- Covers the end of a tilt shaft on the outside of a side arm, and lets out rain that has crept along a cable into the hollow shaft.
- Datum: shaft axis on the arm's outer face; y up, z outward.
- Shaft end: 19 across, stands 2.5 proud of the face, open at its end.
- Arm: flat face with a round lower end of radius 31, its edge rounded by 2. Two M3 countersunk screws come through from behind at (-12, -12) and (12, 12) and stand 5 proud.
- Drain groove in the arm's face: 6 wide, 2.5 deep, from 13 below the axis down to the arm's edge.
- No working load, only knocks in handling. Nothing limits it outward.
- Outdoors in sun and heavy rain.
- 100 a year, two on each unit.

The cap is round, so its face is turned from 6061 bar; the back is then milled and tapped in soft jaws. At 56 mm across it stays on the flat of the arm, inside the rounded edge. It is 8 mm high and tapers at 45° to 42 mm, with a 3 mm radius that sheds knocks.

Height comes from the screws. Their threads are 5.8 mm deep, and the tap drill still leaves 1.4 mm of skin, or 0.65 mm over its 118° point, so the outside shows no holes. A pocket 19.1 across and 4.5 deep clears the shaft end by 2 mm. From it a 6 mm slot runs down to 19 mm below the axis and overlaps the arm's groove, so water leaves behind the cap and doesn't stand in the shaft. The cost is that the arm must come off before the cap does.

The part in build123d (millimetres):

```python
"""Hub cap."""

import math
from build123d import *

LEAD_IN = 0.5  # chamfer at seats and shaft ends
PITCH = {2: 0.4, 3: 0.5, 4: 0.7, 5: 0.8, 6: 1}  # metric coarse threads
SHAFT_END_D = 19
HUB_R, HUB_TOP_R, HUB_H, HUB_EDGE = 28, 21, 8, 3
HUB_POCKET, HUB_SPILL, ARM_DRAIN = 4.5, 16, (6, 2.5)  # rain that follows the cable into the shaft spills over its end, and runs down a groove in the arm behind the cap
HUB_SCREWS = [(-12, -12), (12, 12)]
DOWN = (Align.CENTER, Align.CENTER, Align.MAX)


def level(z, down=False):
    """A face at height z that looks up, or down."""
    return Location((0, 0, z), (0, 180 * down, 0))


def spots(points, z, down=False):
    return Locations(*[Pos(x, y) * level(z, down) for x, y in points])


def bore(d, depth):
    Cylinder(d / 2, depth, align=DOWN, mode=Mode.SUBTRACT)


def sunk(d, depth, mouth):
    """A hole with a 90 degree countersink."""
    bore(d, depth)
    Cone(d / 2, mouth / 2, (mouth - d) / 2, align=DOWN, mode=Mode.SUBTRACT)


def seat(d, depth):
    sunk(d, depth, d + 2 * LEAD_IN)


def tap_drill_depth(m, depth):
    return depth + 1.6 * PITCH[m]


def tapped(m, depth):
    """A blind thread with its tap drill."""
    bore(m, depth)
    bore(m - PITCH[m], tap_drill_depth(m, depth))


def near(vertices, points, within=0.6):
    return [v for v in vertices if any(math.hypot(v.X - x, v.Y - y) < within for x, y in points)]


with BuildPart() as cap:
    with BuildSketch(Plane.XZ) as section:
        Polygon((0, 0), (HUB_R, 0), (HUB_R, 1), (HUB_TOP_R, HUB_H), (0, HUB_H), align=None)
        fillet(near(section.vertices(), [(HUB_TOP_R, HUB_H)]), HUB_EDGE)
    revolve(axis=Axis.Z)
    with Locations(level(0, down=True)):
        seat(SHAFT_END_D + 0.1, HUB_POCKET)
    with BuildSketch():
        SlotCenterPoint((0, -HUB_SPILL / 2), (0, 0), ARM_DRAIN[0])
    extrude(amount=HUB_POCKET, mode=Mode.SUBTRACT)
    with spots(HUB_SCREWS, 0, down=True):
        tapped(3, 5.8)

result = cap.part
```
